We need a closure for the 80 mm drum that holds a knee brace's motor, gears and drive board. Heights are from the housing's end face, outward positive.

- Housing: 80 mm outside. Internal thread M77 × 0.75 from −5.1 to −1.3, then a plain 77.1 mm bore for a 75 × 1 mm O-ring.
- Bearing bridge: its rim, 73.2 to 76 mm across, has its top at −5.0. Your part must clamp it before touching anything else.
- Drive board: 66 mm across, top at +2.6, screw heads to +4.2. On it lies a heat pad, 2.5 mm thick, 34 to 52 mm across, that wants 10 to 15% squeeze. Its upper side is faced with PET, so your part can slide on it as it turns.

The motor loses 18 W at rated torque, and part of that leaves here. The outside is seen, rained on (IP54), and may stand 13 mm above the end face at most. Yearly need: 4,000.

Everything here is round, and the thread, seal and clamping face must agree, so I turn it from 6061, which also conducts the heat. Hollow, groove and thread are cut first, then the outer face with its two spanner holes.

The skirt's end reaches −5.0 and presses on the bridge's rim. The shoulder would sit at +0.1, so the skirt clamps first. The O-ring's groove has a 75.5 mm floor, leaving (77.1 − 75.5) / 2 = 0.8 mm for a 1 mm ring: 20% squeeze. Behind that groove the skirt is thinnest, 0.85 mm.

The ceiling lies at +4.8. That leaves 2.2 mm for the pad, a squeeze of 12%, and 0.6 mm over the screw heads. With a 1.2 mm roof the cap stands 6 mm high. Its rim is bevelled and rounded, and it is anodised.

The rim alone wouldn't let the cap be tightened reliably on the bridge: bevel and rounding leave only 0.5 mm of it upright, and a spanner finds nothing to hold there. So the bevel has two blind holes for a pin spanner, 1.5 mm wide, 77 mm apart and opposite each other, milled parallel to the axis down to +1.2. They are 1.65 mm deep at their middle, and leave 0.85 mm of wall toward the hollow and 1.1 mm above the shoulder.

The part in build123d (millimetres):

```python
"""Actuator cap. Its skirt clamps the bearing bridge before its shoulder can meet the housing. The housing's end face is at z = 38 here, and outward is +Z."""

from build123d import *

DRUM_R = 40
DRUM_TOP = 44
DRUM_EDGE = (5, 4.5)
CAP_THREAD = 77
THREAD_Z = (33, 36.7)
SKIRT_R, GROOVE_R, CAP_FOOT, CEILING = 36.9, 37.75, 38.1, 42.8
SPANNER_R, SPANNER_D, SPANNER_FLOOR = 38.5, 1.5, 39.2  # two blind holes in the bevel
ADD = Mode.ADD


def outline(points):
    """A face through (x, y) or (x, y, corner radius)."""
    face = Face(Wire.make_polygon([p[:2] for p in points]))
    for x, y, r in (p for p in points if len(p) > 2 and p[2]):
        face = face.fillet_2d(r, [face.vertices().sort_by_distance((x, y, 0))[0]])
    return face


def turn(profile, mode=ADD):
    """Revolves (radius, z[, corner radius]) about Z."""
    return revolve(Plane.XZ * outline(profile), Axis.Z, mode=mode)


with BuildPart() as p:
    turn([(0, DRUM_TOP), (DRUM_R - DRUM_EDGE[0], DRUM_TOP, 3), (DRUM_R, DRUM_TOP - DRUM_EDGE[1], 2), (DRUM_R, CAP_FOOT), (GROOVE_R, CAP_FOOT), (GROOVE_R, THREAD_Z[1]), (CAP_THREAD / 2, THREAD_Z[1]),
          (CAP_THREAD / 2, THREAD_Z[0] + 0.5), (CAP_THREAD / 2 - 0.5, THREAD_Z[0]), (SKIRT_R, THREAD_Z[0]), (SKIRT_R, CEILING - 2.2), (SKIRT_R - 2.2, CEILING), (0, CEILING)])
    with Locations((0, SPANNER_R, SPANNER_FLOOR), (0, -SPANNER_R, SPANNER_FLOOR)):
        Cylinder(SPANNER_D / 2, DRUM_TOP - SPANNER_FLOOR, align=(Align.CENTER, Align.CENTER, Align.MIN), mode=Mode.SUBTRACT)

result = p.part
```
